This piece runs round the outside of a quadcopter's two port rotors and takes the bump when it meets a wall. Datum: midway between the four motors, x aft, y to starboard, z 0 at the mounting level.

The rotors turn about (±82, -118.5). Their blade tips, at radius 74.8 mm, are level with this piece. Posts 5.8 mm across, tapped M3, stand at (±164.5, -118.5) and (±82, -201). Body lugs take M3 screws at (-125, -41) and (118, -35.5); the rear lug is a slot 5.3 mm high that ends 3.9 mm inboard of its hole. Stay within y = -230.

The worst blow is 370 N, inward and level, midway between the two front posts. The piece must spring back and stay off the blades. The shop cannot work carbon laminate. The starboard side is symmetrical, so we need 800 a year.

The blow decides the section. The front posts are 117 mm apart; taken as a straight beam with built-in ends, a rail 4.5 mm wide and 5 mm high sees 370 × 117 / 8 / 16.9 mm³ = 320 MPa. That needs 7075, which yields near 500 MPa; 6061 would bend. If the posts let the rail hinge, the stress could double, so a wall test must confirm it.

The 5 mm height fits the rear slot with 0.3 mm to spare. The rail follows each rotor at radius 82.5 mm, which leaves 5.4 mm to the blade tips, but only 4.4 mm at the posts, where the rail swells round its screws. An inward curve of 100 mm radius joins the two lobes smoothly. At each screw the rail swells to a 6.6 mm eye round a 3.2 mm hole, so the drilled section is stronger in bending than the plain one. The eyes blend in with 4 mm radii.

It is flat and of one thickness, so it is routed from plate, and the same piece turned over serves the starboard side.

The model, in FreeCAD:

```python
"""Guard rail."""

import math

import FreeCAD as App
import Part
from FreeCAD import Vector

CLEAR = {1.6: 1.8, 2: 2.4, 2.2: 2.6, 2.5: 2.9, 3: 3.2}  # clearance hole by screw
MOTOR_X, MOTOR_Y = 82, 118.5
GUARD_R, WAIST_R, RAIL_T, RAIL_EYE = 82.5, 100, 5, 6.6
RAIL_W = 4.5
RAIL_FRONT = Vector(-125, -41, 0)
RAIL_REAR = Vector(118, -35.5, 0)
FILLET_R = 4


def polar(radius, angle, centre=Vector(0, 0, 0)):
    return centre + Vector(radius * math.cos(math.radians(angle)), radius * math.sin(math.radians(angle)), 0)


FRONT_MOTOR, REAR_MOTOR = Vector(-MOTOR_X, -MOTOR_Y, 0), Vector(MOTOR_X, -MOTOR_Y, 0)
PORT_POSTS = [polar(GUARD_R, 180, FRONT_MOTOR), polar(GUARD_R, 270, FRONT_MOTOR), polar(GUARD_R, 270, REAR_MOTOR), polar(GUARD_R, 0, REAR_MOTOR)]

waist = Vector(0, -MOTOR_Y - math.sqrt((GUARD_R + WAIST_R) ** 2 - MOTOR_X ** 2), 0)
dip = math.degrees(math.acos(MOTOR_X / (GUARD_R + WAIST_R)))


def tangent(motor, end, hand):
    """Angle on the motor's guard circle where the line from end touches it."""
    way = end - motor
    return math.degrees(math.atan2(way.y, way.x) + hand * math.acos(GUARD_R / way.Length))


def arc(start, middle, end):
    return Part.Arc(start, middle, end).toShape()


def corner(eye, centre, foot):
    """Fillet from foot on the rail's edge to the eye; gives its arc and its end on the eye."""
    tip = eye + (centre - eye) * (RAIL_EYE / 2 / (RAIL_EYE / 2 + FILLET_R))
    bisector = (foot - centre + tip - centre).normalize()
    return arc(foot, centre + bisector * FILLET_R, tip), tip


front_angle = tangent(FRONT_MOTOR, RAIL_FRONT, 1)
rear_angle = tangent(REAR_MOTOR, RAIL_REAR, -1)
lobes = [
    (FRONT_MOTOR, front_angle, 360 - dip, (180, 270)),
    (REAR_MOTOR, 180 + dip, 360 + rear_angle, (270, 360)),
]
eye_to_fillet = RAIL_EYE / 2 + FILLET_R
edges = []

# Lobes with their eyes, and the bay between them, on the outer and inner side
for side in (1, -1):
    edge_r = GUARD_R + side * RAIL_W / 2
    fillet_r = edge_r + side * FILLET_R
    spread = math.degrees(math.acos((GUARD_R ** 2 + fillet_r ** 2 - eye_to_fillet ** 2) / (2 * GUARD_R * fillet_r)))
    for motor, start, end, posts in lobes:
        for post in posts:
            eye = polar(GUARD_R, post, motor)
            tips = []
            for angle in (post - spread, post + spread):
                fillet, tip = corner(eye, polar(fillet_r, angle, motor), polar(edge_r, angle, motor))
                edges.append(fillet)
                tips.append(tip)
            edges.append(arc(tips[0], polar(GUARD_R + side * RAIL_EYE / 2, post, motor), tips[1]))
            stop = post - spread
            edges.append(arc(polar(edge_r, start, motor), polar(edge_r, (start + stop) / 2, motor), polar(edge_r, stop, motor)))
            start = post + spread
        edges.append(arc(polar(edge_r, start, motor), polar(edge_r, (start + end) / 2, motor), polar(edge_r, end, motor)))
    edges.append(arc(polar(edge_r, -dip, FRONT_MOTOR), polar(WAIST_R - side * RAIL_W / 2, 90, waist), polar(edge_r, 180 + dip, REAR_MOTOR)))

# Straight ends, each closed by its eye
reach = math.sqrt(eye_to_fillet ** 2 - (RAIL_W / 2 + FILLET_R) ** 2)
for eye, motor, angle in ((RAIL_FRONT, FRONT_MOTOR, front_angle), (RAIL_REAR, REAR_MOTOR, rear_angle)):
    along = (polar(GUARD_R, angle, motor) - eye).normalize()
    tips = []
    for side in (1, -1):
        foot = polar(side * RAIL_W / 2, angle, eye + along * reach)
        centre = polar(side * (RAIL_W / 2 + FILLET_R), angle, eye + along * reach)
        fillet, tip = corner(eye, centre, foot)
        edges.append(fillet)
        tips.append(tip)
        edges.append(Part.LineSegment(foot, polar(GUARD_R + side * RAIL_W / 2, angle, motor)).toShape())
    edges.append(arc(tips[0], eye - along * (RAIL_EYE / 2), tips[1]))

plan = Part.Face(Part.Wire(Part.sortEdges(edges)[0]))
rail = plan.extrude(Vector(0, 0, RAIL_T))
holes = [Part.makeCylinder(CLEAR[3] / 2, RAIL_T + 2, p - Vector(0, 0, 1)) for p in [RAIL_FRONT, RAIL_REAR, *PORT_POSTS]]

result = rail.cut(holes)
Part.show(result)
```
